When the owner lifts a pool robot out, water pours from a window in its rear. We want a panel over that window which lets the water out, hides the drain and looks finished.

From the window's centre: the opening is 118 mm wide and 40 mm high. Holes of 8.6 mm pass the shell at (±74, 13) and (±74, -25). Behind them sits the drain's tray, to be drawn against the shell by 3.5 mm screws driven from inside. Its clamping face is upright, about 9 mm inside the shell's surface at the upper holes and 17 mm at the lower ones. The shell is curved, and the panel should lie on it.

Leave at least 2,000 mm² open in front of the window. A soft flap swings inside the opening, so nothing may reach inward there. Sunlight and chlorine are daily fare; loads are knocks only. 30,000 a year.

It must drain freely and still look closed, so I cross two sets of bars. Six upright bars, 1.8 mm wide at 16.5 mm pitch, stand in the opening. Five level louvres at 11 mm pitch, which thin outward between 2.9 and 2.2 mm for draft, lie over them and stand 7 mm proud of the shell. In front of the window this leaves about 107 x 29 mm, or 3,100 mm², against the 2,000 required.

The uprights tie the louvres together, so a knock is shared, and nothing projects inward into the flap's space.

The panel is a six-sided ASA moulding, for the sun, with rounded corners. Its inner face follows the shell with 0.1 mm of clearance, and its outer face stands 2.3 mm proud.

Four bosses, less than 8 mm across, pass the 8.6 mm holes and end 0.5 mm short of the tray. The screws thus draw panel and tray together with the shell gripped between them, and leave no heads outside. Bosses that met the tray would stop it too soon: panel and tray each clear the shell by 0.1 mm, so the pair would stay 0.2 mm loose. Once that is drawn up, 0.3 mm is left for the mouldings' scatter. The lower bosses are longer because the shell leans away there. All features point fore and aft, so the mould opens without slides.

The model, in FreeCAD:

```python
"""Rear panel, in the robot's axes: y points to the rear and z up. The window's centre lies at x = 0, z = 208."""

import math
import FreeCAD as App
import Part
from FreeCAD import Vector

DRAFT = 1
PILOT, BOSS = 0.8, 2.15  # hole and boss of a thread-forming screw, in screw diameters
SKIN = [
    (20, 0, 0, 210, 0, -225, 224, 84, 78, 11, 17),
    (50, 0, 0, 208, 0, -219, 219, 80, 74, 11, 17),
    (80, 0, 0, 206, 0, -213, 214, 76, 70, 11, 17),
    (108, 0, 0, 203, 0, -207, 209, 70, 64, 11, 16),
    (134, 0, 0, 196, 0, -201, 205, 60, 56, 12, 15),
    (150, 0.01, 0, 181, 0, -196, 201, 52, 48, 12, 14),
    (164, 0.05, 0, 163, 0.01, -193, 197, 47, 41, 8, 13),
    (183, 0.11, 0, 149, 0.035, -189, 191, 44, 37, 6, 12),
    (208, 0.095, 0, 139, 0.035, -175, 186, 38, 33, 15, 11),
    (232, 0.08, 0, 132, 0.03, -159, 182, 33, 30, 21, 10),
    (257, 0.075, 0.6, 124, 0.015, -138, 178, 31, 28, 20, 8),
    (269.5, 0.065, 1, 112, 0.005, -116, 173, 31, 26, 16, 7),
    (274, 0.058, 1, 92, 0, -88, 163, 30, 24, 10, 6),
    (274.5, 0.058, 1, 76, 0, -61, 151, 25, 20, 8, 5),
    (274.5, 0.058, 1, 60, 0, -32, 138, 20, 16, 6, 4),
    (274.5, 0.058, 1, 46, 0, -3, 126, 15, 12, 5, 3),
    (274.5, 0.058, 1, 34, 0, 22, 115, 11, 9, 4, 2),
    (274.5, 0.058, 1, 24, 0, 42, 106, 8, 6, 3, 2),
    (274.5, 0.058, 1, 16, 0, 58, 99, 5, 4, 2, 1),
    (275.2, 0.039, 0, 9, 0, 70, 93, 3, 2, 1, 1),
]
CROWN_ACROSS, CROWN_ALONG = 0.00085, 0.00012
PANEL = [(0, 258), (66, 255), (101, 189), (67, 125), (0, 122)]
PANEL_PROUD = 2.3
VENT_HALF, VENT_Z, VENT_HIGH, VENT_BULGE = 62, 203, 42, 9
VENT_BARS = 6
BAR_PITCH = 16.5
LOUVRES, LOUVRE_PITCH, LOUVRE_PROUD = (65, 69, 70, 69, 65), 11, 7  # half widths
PANEL_SCREWS = [(x, z) for x in (-74, 74) for z in (183, 221)]
GRILLE_Y = 172
GRILLE_WALL = 2.6
BOSS_SHORT = 0.5  # the bosses end short of the tray, so that the screws grip the shell


def lean(height, draft=DRAFT):
    return abs(height) * math.tan(math.radians(draft))


def peg(at, d, length, way, draft=DRAFT):
    """A boss, pin or hole of diameter d at its foot, which narrows along its way."""
    return Part.makeCone(d / 2, d / 2 - lean(length, draft), length, Vector(*at), Vector(*way))


def rounded(x0, x1, z0, z1, y, r):
    """A rectangle with rounded corners, square to the y axis."""
    arcs = []
    for x, z, turn in ((x1 - r, z1 - r, 0), (x0 + r, z1 - r, 90), (x0 + r, z0 + r, 180), (x1 - r, z0 + r, 270)):
        angles = [math.radians(turn + t) for t in (0, 45, 90)]
        arcs.append([Vector(x + r * math.cos(a), y, z + r * math.sin(a)) for a in angles])
    edges = []
    for arc, following in zip(arcs, arcs[1:] + arcs[:1]):
        edges.append(Part.Arc(*arc).toShape())
        edges.append(Part.LineSegment(arc[2], following[0]).toShape())
    return Part.Wire(edges)


def pad(x0, x1, z0, z1, y0, y1, r):
    """A rib, pad or pocket with that outline at y0, which narrows toward y1."""
    less = lean(y1 - y0)
    foot = rounded(x0, x1, z0, z1, y0, r)
    end = rounded(x0 + less, x1 - less, z0 + less, z1 - less, y1, max(r - less, 0.3))
    return Part.makeLoft([foot, end], True, True)


def pilot(at, d, deep, way):
    return peg(at, PILOT * d, deep, way, 0.55)


def ring(z, rise, crown, half, narrowing, front, rear, r_front, r_rear, bulge_front, bulge_rear):
    def end(tip, r, bulge):
        way = 1 if tip < rear else -1
        side_y = tip + way * (bulge + 1.15 * r)
        side_x = half - narrowing * side_y
        start = side_x - r
        a = Vector(start, tip + way * bulge * 0.6, 0)
        b = Vector(side_x, tip + way * bulge * 0.6 * (1 + 2 * r / start), 0)
        c = Vector(side_x, side_y, 0)
        corner = []
        for t in (0, 0.25, 0.5, 0.75, 1):
            weight = 1 / (1 - 0.3 * t * (1 - t))
            corner.append((a * (1 - t) ** 2 + b * (1.7 * t * (1 - t)) + c * (t * t)) * weight)
        return [Vector(start * t, tip + way * bulge * 0.6 * t * t, 0) for t in (0, 0.4, 0.75)] + corner

    nose, tail = end(front, r_front, bulge_front), end(rear, r_rear, bulge_rear)[::-1]
    left = nose + [nose[-1] + (tail[0] - nose[-1]) * t for t in (0.15, 0.5, 0.85)] + tail
    plan = [(p.x, p.y) for p in left] + [(-p.x, p.y) for p in left[-2:0:-1]]
    return [Vector(x, y, z + rise * y - crown * (CROWN_ACROSS * x * x + CROWN_ALONG * y * y)) for x, y in plan]


def skin(depth):
    """The solid under the outer skin, so far below it."""
    rings = [ring(*row) for row in SKIN]
    middle = rings[len(rings) // 2]
    run = [0.0]
    for a, b in zip(middle, middle[1:] + middle[:1]):
        run.append(run[-1] + (b - a).Length)
    wires = []
    for k, points in enumerate(rings):
        inner = []
        for j, p in enumerate(points):
            around = (points[(j + 1) % len(points)] - p).normalize() + (p - points[j - 1]).normalize()
            if k == 0:
                out = around.cross(Vector(0, 0, 1))
            elif k == len(rings) - 1:
                out = Vector(0, 0, 1)
            else:
                out = around.cross((rings[k + 1][j] - p).normalize() + (p - rings[k - 1][j]).normalize())
            out.normalize()
            inner.append(p - out * depth)
        curve = Part.BSplineCurve()
        curve.interpolate(Points=inner, PeriodicFlag=True, Parameters=run)
        wires.append(Part.Wire([curve.toShape()]))
    return Part.makeLoft(wires, True, False, False, 8)


def plate(edges, depth, r):
    """The outline extruded toward the rear, with its corners rounded."""
    body = Part.Face(Part.Wire(edges)).extrude(Vector(0, depth, 0))
    return body.makeFillet(r, [e for e in body.Edges if e.BoundBox.YLength > depth / 2])


def vent(start, end):
    low, high = VENT_Z - VENT_HIGH / 2, VENT_Z + VENT_HIGH / 2
    a, b = Vector(-VENT_HALF, start, high), Vector(VENT_HALF, start, high)
    c, d = Vector(VENT_HALF, start, low), Vector(-VENT_HALF, start, low)
    outline = [
        Part.Arc(a, Vector(0, start, high + VENT_BULGE), b).toShape(),
        Part.LineSegment(b, c).toShape(),
        Part.Arc(c, Vector(0, start, low - VENT_BULGE), d).toShape(),
        Part.LineSegment(d, a).toShape(),
    ]
    return plate(outline, end - start, 6)


louvres = []
for k, half in enumerate(LOUVRES):
    z = VENT_Z + (k - len(LOUVRES) // 2) * LOUVRE_PITCH
    louvres.append(pad(-half, half, z - 1.6, z + 1.6, 175, 210, 1))
louvres = Part.makeCompound(louvres).common(skin(-LOUVRE_PROUD))

bars = []
for k in range(VENT_BARS):
    x = (k - (VENT_BARS - 1) / 2) * BAR_PITCH
    bars.append(Part.makeBox(1.8, 60, 2 * VENT_HIGH, Vector(x - 0.9, 165, VENT_Z - VENT_HIGH)))
openings = vent(170, 220).cut(bars)

bosses = Part.makeCompound([
    peg((x, 200, z), BOSS * 3.5 + 0.6, 200 - GRILLE_Y - GRILLE_WALL - BOSS_SHORT, (0, -1, 0))
    for x, z in PANEL_SCREWS
])
bosses = bosses.common(skin(-PANEL_PROUD / 2))

top, shoulder, tip, foot, bottom = [Vector(x, 170, z) for x, z in PANEL]
shoulder_2, tip_2, foot_2 = [Vector(-p.x, p.y, p.z) for p in (shoulder, tip, foot)]
outline = [
    Part.Arc(shoulder, top, shoulder_2).toShape(),
    Part.LineSegment(shoulder_2, tip_2).toShape(),
    Part.LineSegment(tip_2, foot_2).toShape(),
    Part.Arc(foot_2, bottom, foot).toShape(),
    Part.LineSegment(foot, tip).toShape(),
    Part.LineSegment(tip, shoulder).toShape(),
]
panel = plate(outline, 50, 18)
panel = panel.common(skin(-PANEL_PROUD))
panel = panel.cut(openings)
panel = panel.fuse(louvres)
panel = panel.cut(skin(-0.1))
panel = panel.fuse(bosses)
panel = panel.cut([
    pilot((x, GRILLE_Y + GRILLE_WALL, z), 3.5, 7.8 + 0.17 * (PANEL_SCREWS[1][1] - z), (0, 1, 0))
    for x, z in PANEL_SCREWS
])

result = panel.removeSplitter()
Part.show(result)
```
